- Closes the end of a linear axis and carries its servo motor in line with the ball screw. Datum: the axis's mounting face and centre plane.
- On one side: an aluminium channel, 190 wide. It has M5 threads at y ±77, z = 6 and y ±90, z = 58, and 5 mm dowels at y ±15, z = 6, standing out 8.5 mm. The one at y = -15 is round; the one at y = 15 is a diamond, relieved toward the round one.
- On the other: the motor, 80 mm square, centred at z = 64, with a 70 mm pilot 3 mm high and four M6 clearance holes on a 90 mm circle. It weighs 2.4 kg and is 112 long. Its screws go in from the motor's side.
- The shaft passes through to a coupling.
- A sheet hood goes over the top: inside, 190 wide and 108 high, with its upper corners cut off by 22 mm at 45 degrees.
- Peak torque 7.2 N m.
- Quantity: 24 a year.

Alignment is the whole job here, since motor and screw share one line. I mill the plate from 15 mm 6061. The 70 mm pilot bore centres the motor, and two 5 mm dowel holes place the plate on the channel.

Loads are small. Peak torque puts 7.2 / 0.045 / 4 = 40 N on each motor screw. The thickness comes from the holes: the dowel holes are blind, 10.5 deep with their run-out, which leaves 4.5 behind them. The M6 motor threads go right through, so they have no blind bottoms to tap.

The outline is 190 wide and 104 high, level with the motor's top and 4 below the hood. Its upper corners are cut off by 22 mm, as the hood's are. Four 5.5 holes meet the channel's threads, two in its floor and two high in its walls, so the plate is held at its foot and near the height of the motor's axis.

The part in CadQuery (millimetres):

```python
"""Y end plate."""

import cadquery as cq

CLEARANCE = {5: 5.5}
LEAD_IN = 0.5

END_PLATE_T = 15
DOWEL = 5
END_DOWEL_Y = 15

# the module: z up from the mounting face
half = 190 / 2
floor = 12
wall = 10
side = 68
axis = 64
inner = half - wall

# its servo motor
frame = 80
pilot = 70
servo_circle = 90
servo_screw = 6

end_plate_screw = 5
HOOD_BEVEL = 22

top = axis + frame / 2
base_plane = cq.Workplane("YZ")
screw_axis = cq.Workplane("YZ", origin=(0, 0, axis))

end_plate_screws = [
    (s * y, z)
    for s in (-1, 1)
    for y, z in ((inner - 8, floor / 2), (half - wall / 2, side - 10))
]
end_dowels = [(s * END_DOWEL_Y, floor / 2) for s in (-1, 1)]

plate = (
    cq.Workplane("YZ")
    .polyline([
        (half, 0),
        (half, top - HOOD_BEVEL),
        (half - HOOD_BEVEL, top),
        (-(half - HOOD_BEVEL), top),
        (-half, top - HOOD_BEVEL),
        (-half, 0),
    ])
    .close()
    .extrude(END_PLATE_T)
)

# motor pilot bore with a lead-in
plate = (
    plate.copyWorkplane(screw_axis)
    .circle(pilot / 2)
    .cutThruAll()
    .faces(">X")
    .edges("%CIRCLE")
    .chamfer(LEAD_IN)
)

plate = (
    plate.copyWorkplane(base_plane)
    .pushPoints(end_plate_screws)
    .circle(CLEARANCE[end_plate_screw] / 2)
    .cutThruAll()
)

# blind reamed dowel holes with a lead-in
plate = (
    plate.copyWorkplane(base_plane)
    .pushPoints(end_dowels)
    .circle(DOWEL / 2)
    .cutBlind(9)
    .copyWorkplane(base_plane)
    .pushPoints(end_dowels)
    .circle((DOWEL - 0.2) / 2)
    .cutBlind(9 + 1.5)
    .faces("<X")
    .edges(cq.selectors.RadiusNthSelector(0))
    .chamfer(LEAD_IN)
)

# tapped holes for the motor
plate = (
    plate.copyWorkplane(screw_axis)
    .polarArray(servo_circle / 2, 45, 360, 4)
    .circle(servo_screw / 2)
    .cutThruAll()
)

result = plate
```
